When a transformer is short-circuited, its outer coils push outward on two upright posts of a closed steel frame. Each post is a plate 8 mm thick and 79 mm deep in the direction of the push, too weak alone. This part stiffens it, one on each of the post's two edges.

- The edges are straight for 468 mm.
- Push: 106 kN a post, through four packings 70 mm high, centred 55 and 165 mm above and below the middle. The post is held at its ends by ties 549 mm apart.
- The post must not yield as a beam.
- Coil side: the coil's backing plate is 9 mm from the post's edge, and packing at least 3 mm thick must fit in between.
- Outer side: the post passes through an opening 110 mm wide and 570 mm high.
- It stands in mineral oil up to 100 °C.
- We build 300 transformers a year with four each: 1,200.

The bare post fails by a wide margin. The packings bend it with 53 kN x 274.5 mm - 26.5 kN x 220 mm = 8,720 N·m. A plate of 8 x 79 mm has a section modulus of 8,320 mm³, which gives 1,050 MPa.

A flat bar of 100 x 5 mm on each edge turns the plate into an I-beam 89 mm deep, with a modulus of about 47,000 mm³. The stress in the middle drops to 8,720,000 / 47,000 = 186 MPa. It is highest where the flanges end, 40.5 mm short of the ties: there the bare plate carries 53 kN x 40.5 mm = 2,150 N·m, which gives 258 MPa, against 355 MPa for S355. These sums leave out the flange's own bending under the packings, which still has to be tested.

The metal is put into width because depth is short on the coil side: 5 mm of steel leaves 4 mm for packing. A width of 100 mm passes the 110 mm opening with 5 mm on each side. The length, 468 mm, is that of the post's straight edges.

All four are alike and need no holes, so they are simply sawn from flat bar.

CAD program (CadQuery, mm):

```python
"""Thrust flange. Welded on both edges of each post, it makes an I-beam of it."""

import cadquery as cq

BAND_T = 1
CORE_WINDOW_H = 500
THRUST_R = 15
THRUST_WINDOW_H = CORE_WINDOW_H - 2 * BAND_T
THRUST_FLANGE = (100, 5, THRUST_WINDOW_H - 2 * THRUST_R)


def block(length, width, height):
    """A plain bar or board, standing on z = 0."""
    return cq.Workplane("XY").box(length, width, height, centered=(True, True, False))


result = block(*THRUST_FLANGE)
```
